On the right wing of a small aircraft, a boom with lift rotors stands on two plates 870 and 925 mm out from the root seam, and losing an upper rotor's 540 N at a 1.2 m lever twists the wing with about 650 N m. This part covers the underside of the inner wing, from the root seam to a joint at 1350 mm, and must carry that twist together with the upper surface. It lies on those plates and on 6 mm ribs at 0, 215, 430, 670, 1135 and 1343 mm. All follow one aerofoil, 16% thick with 3% camber, whose chord falls from 900 mm at the root to 817 mm at the joint while the trailing edge stays straight. The upper surface laps 10 mm round the nose, outside this part. Ten a year, for outdoor use.

Twist needs a closed, stiff shell, so I use 6061-T6 sheet, 0.46 mm thick, bonded to every rib and plate and to the upper skin. At the boom the section encloses about 0.078 m². 650 N m then gives 650 / (2 × 0.078) = 4.2 kN/m round the shell, or 9 MPa in the sheet. Strength is ample, but sheet this thin will wrinkle between ribs 240 mm apart. The rear of this skin is almost flat, and flat sheet buckles in shear at about 5 × 69,000 × (0.46 / 240)² = 1.3 MPa, or 1.7 times that with its edges clamped. Folded, it still carries the shear by diagonal tension, at up to 18 MPa, but it is less stiff and the folds pull at the glue. Whether the glue holds, the wing stays stiff enough and the folds spring back has to be tested at the full 650 N m.

The aerofoil shrinks towards a straight trailing edge, so the surface is very nearly part of a cone. It can be cut flat by laser and rolled, without stretching and without a forming tool.

At the nose the skin sits 0.77 mm inside the wing's outline. That makes room for the upper skin's lap and its glue line. It stops 0.08 mm short of the outer joint. Its only openings are seven drains: rain gets in where the boom's plates pass through the upper skin, and without drains the ribs would dam it. Each of the seven bays between ribs and plates has an 8 mm hole at its lowest point, 21% of the chord behind the nose and centred 10 mm from the outboard face of the bay's inner rib or plate, since the wing rises outward. At the edge of such a hole the folded sheet's 18 MPa triples to 54 MPa, which is still little for 6061-T6.

The part in build123d (millimetres):

```python
"""Right inner lower skin."""

import math
from build123d import *

RIGHT, LEFT = 1, -1
BOND = 0.15  # glue line between a skin and what carries it
SEAM = 0.08  # each of two butted skins stops this short of their joint
ROOT_X = 450
PANEL = 2750
ROOT_LE, TIP_LE, WING_TE = -100, 70, 800
THICKNESS = 0.16
CAMBER = 0.03
WING_EDGE = 1.1
SKIN_T, NOSE_LAP = 0.46, 10
SKIN_INSET = {1: 0, -1: SKIN_T + BOND + 2 * SEAM}
SKIN_JOINT = 1350
ANTENNA_AT, ANTENNA_D = (640, 130), 44
PUSHROD = 130
SERVO_HATCH = (132, -26, 66)
AILERON_AT, AILERON_U = (635, 11), (SKIN_JOINT + 2, 2050, PANEL - 2)
SHROUD = 10  # fixed skins end this far ahead of a hinge
BOOM_X = 1350
BEAM = (50.8, 101.6, 1.9)
POST_Y = (152, 507)
POST_L = 136
WING_DRAIN_U, WING_DRAIN_D = (16, 231, 446, 686, 884, 939, 1151), 8  # one to a bay, 10 outboard of its inner rib or plate
WING_DRAIN_CHORD = 0.21  # the lower face is lowest that far back


def flat(face):
    return face if face.normal_at().Z > 0 else -face


def rounded(*corners):
    """A face through corners (x, y), or (x, y, radius)."""
    points, edges, ends = [Vector(c[0], c[1]) for c in corners], [], []
    for k, corner in enumerate(points):
        radius = corners[k][2] if len(corners[k]) > 2 else 0
        back, on = (points[k - 1] - corner).normalized(), (points[(k + 1) % len(points)] - corner).normalized()
        half = math.radians(back.get_angle(on)) / 2
        ends.append([corner + way * (radius / math.tan(half)) for way in (back, on)])
        if radius:
            edges.append(Edge.make_three_point_arc(ends[-1][0], corner + (back + on).normalized() * (radius / math.sin(half) - radius), ends[-1][1]))
    edges += [Edge.make_line(ends[k - 1][1], ends[k][0]) for k in range(len(ends)) if (ends[k - 1][1] - ends[k][0]).length > 1e-6]
    return flat(Face(Wire(edges)))


def pane(x0, x1, y0, y1, radius=0):
    return rounded((x0, y0, radius), (x1, y0, radius), (x1, y1, radius), (x0, y1, radius))


def around(x, y, wide, high, radius=0):
    return pane(x - wide / 2, x + wide / 2, y - high / 2, y + high / 2, radius)


def disc(x, y, d):
    return Face(Wire.make_circle(d / 2, Plane((x, y, 0))))


def prism(plane, face, start=-2000, end=2000):
    return Solid.extrude(plane.offset(start) * face, plane.z_dir * (end - start))


def cut_out(*faces):
    add(list(faces), mode=Mode.SUBTRACT)


def handed(side):
    if side == LEFT:
        mirror(about=Plane.YZ, mode=Mode.REPLACE)


def half_thickness(x):
    return 5 * (0.2969 * x**0.5 - 0.126 * x - 0.3516 * x**2 + 0.2843 * x**3 - 0.1036 * x**4)


def foil(lead, chord, camber, blunt, face, inset=0, end=None, thickness=THICKNESS, lap=0, count=12):
    """(y, z) along the upper (1) or lower (-1) face of an airfoil from its nose to end, that far inside. With lap it starts that far back on the other face."""

    def point(t):
        x = t * t
        return Vector(lead + chord * x, chord * camber * x * (1 - x) * (5.6 - 3.6 * x) + face * (math.copysign(chord * thickness * half_thickness(x), t) + blunt * x))

    end = lead + chord if end is None else end
    first, last = -math.sqrt(lap / chord), math.sqrt((end - lead) / chord)
    steps = [first + (last - first) * k / count for k in range(count + 1)]
    ways = [(point(t + 1e-4) - point(t - 1e-4)).normalized() for t in steps]
    points = [point(t) + Vector(way.Y, -way.X) * (face * inset) for t, way in zip(steps, ways)]
    points[-1] += ways[-1] * ((end - points[-1].X) / ways[-1].X)
    return [p + Vector(0, face * SEAM) for p in points]


def wing_foil(u, face, inset=0, end=None, **more):
    lead = ROOT_LE + (TIP_LE - ROOT_LE) * u / PANEL
    return foil(lead, WING_TE - lead, CAMBER, WING_EDGE, face, inset, end, **more)


def skin_foil(u, face, depth, end, count=36):
    """Along a panel's skin, that deep under its outside."""
    return wing_foil(u, face, SKIN_INSET[face] + depth, end, lap=NOSE_LAP * (face == 1), count=count)


def curve(points):
    return Edge.make_spline(points, parameters=list(range(len(points))))


def between(one, other):
    """The face between two curves through points."""
    return flat(Face(Wire([curve(one), Edge.make_line(one[-1], other[-1]), curve(other), Edge.make_line(other[0], one[0])])))


def wall_between(outer, inner, x):
    return Plane.YZ.offset(x) * between(outer, inner)


def wing_skin_span(outer):
    """From u, to u, and the y of the rear edge."""
    return (SKIN_JOINT + SEAM, PANEL - 0.5, AILERON_AT[0] - SHROUD) if outer else (0, SKIN_JOINT - SEAM, WING_TE)


def servo_slots(station, hinge_y, open_end=0):
    x0, x1 = station + 3 - open_end, station + 28
    return {"SERVO SLOT": pane(x0, x1, hinge_y - PUSHROD - 42, hinge_y - PUSHROD + 62, 7), "HORN NOTCH": pane(x0, x1 - 8, hinge_y - 38, hinge_y + 10, 7)}


def servo_hatch(station, hinge_y, open_end=0):
    """The servo comes out here."""
    long, front, rear = SERVO_HATCH
    return pane(station - long, station - 7 + open_end, hinge_y - PUSHROD + front, hinge_y - PUSHROD + rear, 7)


def wing_skin_openings(face, outer):
    if face == 1 and not outer:
        windows = {f"PYLON WINDOW {k + 1}": around(BOOM_X - ROOT_X + 2, y + NOSE_LAP / 2, BEAM[0] + 22, POST_L + 12 + NOSE_LAP, 7) for k, y in enumerate(POST_Y)}
        return {**windows, "ANTENNA HOLE": disc(*ANTENNA_AT, ANTENNA_D)}
    if not outer:
        spots = [(u, wing_foil(u, face)[0].X) for u in WING_DRAIN_U]
        return {f"DRAIN {k + 1}": disc(u, lead + (WING_TE - lead) * WING_DRAIN_CHORD, WING_DRAIN_D) for k, (u, lead) in enumerate(spots)}
    return {**servo_slots(AILERON_U[1], AILERON_AT[0]), "SERVO HATCH": servo_hatch(AILERON_U[1], AILERON_AT[0])} if face == -1 and outer else {}


side = RIGHT
face = -1
outer = False

u0, u1, end = wing_skin_span(outer)
with BuildPart() as part:
    # A section through each drain: a cut that small can be missed inside one large face, but not across an edge
    loft([wall_between(skin_foil(u, face, 0, end), skin_foil(u, face, SKIN_T, end), u) for u in (u0, *WING_DRAIN_U, u1)], ruled=True)
    for opening in wing_skin_openings(face, outer).values():
        cut_out(prism(Plane.XY, opening))
    handed(side)

result = part.part
```
